Air or nitrogen enters a 44-litre vacuum oven through a 1/4 inch (6.4 mm) bore hose, which needs a connector on the underside of the vent valve. The valve's port is threaded M12 x 1.5, 12.5 mm deep, and seals on a copper washer, 12 x 16 x 1.5 mm, against its flat face; a support bracket round the port leaves a 23 mm hole. The hose must stay on at up to 0.1 bar and under vacuum, and the chamber should fill within a minute. The part lives in a dry laboratory and is handled often; 400 a year are wanted.

Hexagon bar gives the spanner flats for nothing, so the part is turned from 16 mm brass C360 and nickel plated against handling. The 16 mm flats cover the copper washer fully, and the corners, 18.5 mm across, still pass the bracket's 23 mm hole.

The M12 x 1.5 spigot is 13 mm long. Less the 1.5 mm washer, 11.5 mm enters the port, so the hexagon clamps the washer before the thread runs out. A relief behind the thread lets it seat squarely.

The hose end is 24 mm long, with a 6.4 mm core and three barbs of 7.4 mm. They taper toward the tip, so the hose slides on easily and grips when pulled.

The bore is 4 mm, which leaves at least 1 mm of wall under the hose. Through 12.6 mm² air enters an empty chamber at about 2 litres a second, so 44 litres take roughly half a minute.

The part in FreeCAD (millimetres):

```python
"""Vent connector, drawn upside down: the hexagon's washer face is at z = 0, and the hose end, which hangs down from the valve, points up."""

import math

import FreeCAD as App
import Part
from FreeCAD import Vector

PORT_THREAD = (12, 1.5)  # hose connectors, sealed by a copper washer
PIPE_THREAD_L = 13
FITTING_AF = 16
FITTING_HEX = 6
VENT_HOSE = (6.4, 4)
BARB_L = 6
BARBS = 3
DOWN = App.Placement(Vector(0, 0, 0), App.Rotation(Vector(1, 0, 0), 180))


def turned(*profile):
    """A solid of revolution through (diameter, z) points."""
    points = [Vector(0, 0, profile[0][1])]
    points += [Vector(d / 2, 0, z) for d, z in profile]
    points += [Vector(0, 0, profile[-1][1]), points[0]]
    face = Part.Face(Part.makePolygon(points))
    return face.revolve(Vector(0, 0, 0), Vector(0, 0, 1), 360)


def hexagon(flats, z0, z1):
    r = flats / 2 / math.cos(math.radians(30))
    corners = [
        Vector(r * math.cos(math.radians(a)), r * math.sin(math.radians(a)), z0)
        for a in range(0, 360, 60)
    ]
    face = Part.Face(Part.makePolygon(corners + corners[:1]))
    return face.extrude(Vector(0, 0, z1 - z0))


def spigot(thread, length):
    """A male thread on a shoulder at z = 0, with its relief and lead-in."""
    d, pitch = thread
    step, relief = round(0.7 * pitch, 1), round(1.6 * pitch, 1)
    root = d - 2 * step
    return turned((root, 0), (root, relief), (d, relief + step), (d, length - step), (root, length))


def fitting(thread, nose, bore):
    body = hexagon(FITTING_AF, 0, FITTING_HEX).multiFuse([
        spigot(thread, PIPE_THREAD_L).transformed(DOWN.toMatrix()),
        nose.translated(Vector(0, 0, FITTING_HEX)),
    ])
    box = body.BoundBox
    hole = Part.makeCylinder(bore / 2, box.ZLength + 2, Vector(0, 0, box.ZMin - 1))
    return body.cut(hole).removeSplitter()


def hose_connector(hose, bore):
    barbs = [point for k in range(1, BARBS + 1) for point in ((hose, k * BARB_L), (hose + 1, k * BARB_L + 0.5))]
    return fitting(PORT_THREAD, turned((hose, 0), *barbs, (hose - 0.4, (BARBS + 1) * BARB_L)), bore)


result = hose_connector(*VENT_HOSE)
Part.show(result)
```
